- Seals the joint between a servomotor's aluminium body and the terminal box on top of it, to IP65.
- The box has a groove in its underside, 4 mm wide and 1.2 mm deep. The groove's middle line is a rectangle of 79 x 53 mm with 11 mm corner radii, centred on the box.
- The groove faces a flat, milled surface on the body.
- Four M4 screws inside the ring draw the box down. Box and body must meet metal to metal, because the earth path runs through the joint, so the seal may never fill its groove.
- The motor is warm in use; traces of oil are possible, and water jets reach the joint from outside.
- It is laid in by hand, once.
- Quantity: 2,000 a year.

The groove sets the path; the section is what remains to be chosen. It has to be squeezed enough to seal, yet leave room for the rubber to spread.

A thickness of 1.5 mm in a 1.2 mm groove is squeezed by 20 %. A width of 2.5 mm gives 2.5 x 1.5 = 3.75 mm² of rubber in 4.8 mm² of groove, so 78 % is filled. Pressed down to 1.2 mm it spreads to about 3.1 mm, still short of the 4 mm width. The box therefore always comes down onto metal.

The frame follows the middle line with 0.75 mm of play on each side, which makes it easy to lay in.

NBR stands oil and moderate heat and is sold as sheet of this thickness. The part is a flat frame of constant width, so a steel-rule die cuts it in one stroke. A moulded ring would need a costlier tool for the same section.

The model, in CadQuery:

```python
"""Base gasket."""

import cadquery as cq

BASE_GASKET, BASE_GASKET_R, BASE_GASKET_W, BASE_GASKET_T = (79, 53), 11, 2.5, 1.5  # its middle line and its section


def base_block(more):
    """A rounded block, larger than the middle line of the base gasket by more."""
    return (
        cq.Workplane("XY")
        .rect(BASE_GASKET[0] + more, BASE_GASKET[1] + more)
        .extrude(BASE_GASKET_T)
        .edges("|Z")
        .fillet(BASE_GASKET_R + more / 2)
    )


result = base_block(BASE_GASKET_W).cut(base_block(-BASE_GASKET_W))
```
